- What it does: covers and holds the monitor board on the outside of a drone's battery pack.
- Datum: the left edge and underside of the pack's face plate, 275 mm high.
- Board: 76 x 66 x 1.6 mm, four 3.2 mm holes at 66 x 56, centred at x = 90, height 220. Its plugs point toward the face plate and need 10 mm.
- Leads come through two grommets in 20 mm holes in the plate, behind the board and straight under its plugs, at x = 100, heights 200 and 242. The grommets' lips are 28 mm across and stand 2 mm proud of the plate.
- Face plate: four M5 nuts at 116 x 184 mm, centred at x = 90, height 137.5.
- Room: x from 11, beside two screw heads, to 180, where a grille begins, and 25 mm in front of the plate before the hull's outer line.
- Rain, dust, knocks from hands and boots; -10 to +40 °C.
- 60 a year.

Sixty a year won't pay for an injection mould, and a box with eight posts inside would be slow to mill. Sintered PA12 gives the box and its posts in one piece, tough enough for knocks.

It is 152 x 255 mm and 22 deep, which keeps the screw heads within the hull's line. Walls are 2.5 mm, and the outer edges are rounded by 3 mm.

The board hangs inside the cover, so it comes away with it. Four 7 mm posts end 14 mm from the face plate, which leaves 12.4 mm under the board and 10.4 mm over the grommets' lips, where the plugs need 10. Posts 2 mm longer would leave the plugs 1.6 mm short. Their 2.2 mm holes are 6 mm deep and end 2 mm short of the cover's front. They take 2.9 x 6.5 thread-forming screws, which reach 4.9 mm in, so no inserts are needed.

Four 12 mm posts surround the M5 screws and stand on the face plate, level with the rim. The screws then squeeze solid posts and don't bow the front.

With a dry rim all round and no drain, rain could creep in behind the top edge, wet the board and stay inside. So when the cover is fitted, the top and both sides get a bead of neutral silicone against the plate, 3 mm wide, which just passes the screw heads on the left. The lower rim stays dry, and has a notch 6 mm wide and 3 mm deep near each end, which lets out what still gets in, whichever end is lower. While the cover leans outward, a little water stays behind its front, far below the board, and runs out when it is upright again. Whoever takes the cover off must cut the bead, and lay a new one afterwards. The part is painted to match the pack.

The model, in CadQuery:

```python
"""Pack cover. The origin is the middle of its rim, on the front of the face plate, at x = 90 and height 137.5 from the brief's datum; y points up and z away from the plate."""

import cadquery as cq

PACK_H = 275
COVER = (152, 255, 22)
COVER_T = 2.5
COVER_SCREWS = (116, 184)
MONITOR_HOLES = (66, 56)
MONITOR_Z = 220
MONITOR_SEAT = 14  # room for the plugs over the grommets' lips
DRAIN, DRAIN_X = (6, 3), 62  # width and depth of the notches in the lower rim, which gets no silicone
CLEAR = {3: 3.4, 4: 4.5, 5: 5.5, 6: 6.6, 8: 9, 10: 11}
SIDES = (-1, 1)


def grid(pitch_x, pitch_y):
    return [(a * pitch_x / 2, b * pitch_y / 2) for a in SIDES for b in SIDES]


MONITOR_POSTS = [(x, MONITOR_Z - PACK_H / 2 + y) for x, y in grid(*MONITOR_HOLES)]

width, height, depth = COVER
cavity = (
    cq.Workplane("XY")
    .rect(width - 2 * COVER_T, height - 2 * COVER_T)
    .extrude(depth - COVER_T)
    .edges("|Z")
    .fillet(10 - COVER_T)
)
screw_posts = cq.Workplane("XY").pushPoints(grid(*COVER_SCREWS))
monitor_posts = cq.Workplane("XY", origin=(0, 0, MONITOR_SEAT)).pushPoints(MONITOR_POSTS)
drains = (
    cq.Workplane("XY")
    .pushPoints([(side * DRAIN_X, -height / 2) for side in SIDES])
    .box(DRAIN[0], 3 * COVER_T, 2 * DRAIN[1])
)

cover = (
    cq.Workplane("XY")
    .rect(width, height)
    .extrude(depth)
    .edges("|Z")
    .fillet(10)
    .faces(">Z")
    .edges()
    .fillet(3)
    .cut(cavity)
    .union(screw_posts.circle(6).extrude(depth - 1))
    .union(monitor_posts.circle(3.5).extrude(depth - 1 - MONITOR_SEAT))
    .cut(screw_posts.circle(CLEAR[5] / 2).extrude(depth))
    .cut(monitor_posts.circle(2.2 / 2).extrude(6))
    .cut(drains)
)

result = cover
```
